Design the temperature knob for a countertop grill, 6,000 a year. Operators turn it with greasy fingers and must read its setting at arm's length.

Heights are from the metal panel. A 6 mm spindle with a flat, 4.6 mm across, ends at 16 mm; it turns 270°. The pointer must lie on the side of the flat. Two screw heads, 7.6 mm across and 2.2 mm high, stand 14 mm either side of the spindle and should be hidden. The panel has a 0.5 mm film on it, with scale marks that start at a radius of 19.5 mm and must stay visible. A bright disc, 21 mm across and 0.5 mm thick, will be glued flush into the front.

The knob pushes on by hand, must not work loose, and has to come off for service.

Grip, a clear pointer and a firm hold on a small spindle suit an injection moulding. Glass-filled nylon, PA6-GF30, is stiff enough for thin walls and stands fat and warmth.

The skirt is 38 mm across: it hides the screw heads and stops 0.5 mm short of the scale. A raised pointer on its slope tapers towards the marks. The grip is 25 mm across with 36 small ribs for greasy fingers. The knob is 16 mm high and sits 2.7 mm off the panel, 0.5 mm above the screw heads.

Plastic pressed straight on the spindle would relax. So the flatted bore is 0.4 mm larger all round, for a bought barbed spring clip 8 mm long, and has a tapered mouth.

The underside is hollow, which keeps the grip's wall near 2 mm and the skirt's at 2.3 to 2.7 mm, and avoids sink marks. The grip, its ribs and the hollow taper to leave the mould. The rim, the pointer's sides and the recess are low enough to stay straight; so does the bore along the clip, and its core pin must be polished lengthwise. The front has a 21.2 mm recess, 0.5 mm deep, for the disc.

The model, in FreeCAD:

```python
"""Knob. The pointer lies toward +x. Heights count from its underside, which sits 2.7 mm above the metal panel."""

import math

import FreeCAD as App
import Part
from FreeCAD import Vector

KNOB_D, KNOB_H, GRIP_D, KNOB_WALL, KNOB_LIFT, KNOB_RIBS = 38, 16, 25, 2, 2.7, 36
KNOB_CAP_D, KNOB_CAP_T = 21, 0.5
CLIP_T = 0.4
CLIP_L = 8
SPINDLE_D = 6
SPINDLE_FLAT = 4.6
SPINDLE_L = 16


def flatted(d, across):
    """Section of a shaft with one flat, toward +x."""
    x = across - d / 2
    y = math.sqrt((d / 2) ** 2 - x ** 2)
    a, b = Vector(x, y, 0), Vector(x, -y, 0)
    arc = Part.Arc(a, Vector(-d / 2, 0, 0), b)
    return Part.Face(Part.Wire([arc.toShape(), Part.LineSegment(b, a).toShape()]))


skirt, grip, roof, pocket = KNOB_D / 2, GRIP_D / 2, KNOB_H - KNOB_CAP_T - KNOB_WALL, SPINDLE_L - KNOB_LIFT

profile = [(0, 0), (5.2, 0), (5.4, roof), (grip - KNOB_WALL - 0.3, roof), (grip - KNOB_WALL, 3.5), (skirt - KNOB_WALL, 0), (skirt, 0),
           (skirt, 2), (grip, 5), (grip - 0.4, KNOB_H), (0, KNOB_H), (0, 0)]
knob = Part.Face(Part.makePolygon([Vector(x, 0, z) for x, z in profile])).revolve(Vector(0, 0, 0), Vector(0, 0, 1), 360)
roof_edges = [e for e in knob.Edges if e.CenterOfMass.distanceToPoint(Vector(0, 0, roof)) < 0.1]
knob = knob.makeFillet(1, roof_edges)

# the seam of each rib faces the axis, inside the wall
rib = Part.makeCone(0.9, 0.6, KNOB_H - 4.5, Vector(-(grip - 0.3), 0, 4))
ribs = [
    rib.rotated(Vector(0, 0, 0), Vector(0, 0, 1), (180 + 360 * i) / KNOB_RIBS)
    for i in range(KNOB_RIBS)
]
outline = [(grip + 1, -2), (skirt - 0.5, -0.3), (skirt - 0.5, 0.3), (grip + 1, 2), (grip + 1, -2)]
pointer = Part.Face(Part.makePolygon([Vector(x, y, 2) for x, y in outline])).extrude(Vector(0, 0, 2.8))
knob = knob.multiFuse(ribs + [pointer])

cap = Part.makeCylinder(KNOB_CAP_D / 2 + 0.1, KNOB_CAP_T, Vector(0, 0, KNOB_H - KNOB_CAP_T))
bore = flatted(SPINDLE_D + 2 * CLIP_T, SPINDLE_FLAT + 2 * CLIP_T).extrude(Vector(0, 0, pocket))  # for the spring clip
lead_in = Part.makeCone(SPINDLE_D / 2 + CLIP_T + 0.3, SPINDLE_D / 2 + CLIP_T + 0.1, pocket - CLIP_L)  # lead-in

result = knob.cut(cap).cut(bore).cut(lead_in).removeSplitter()
Part.show(result)
```
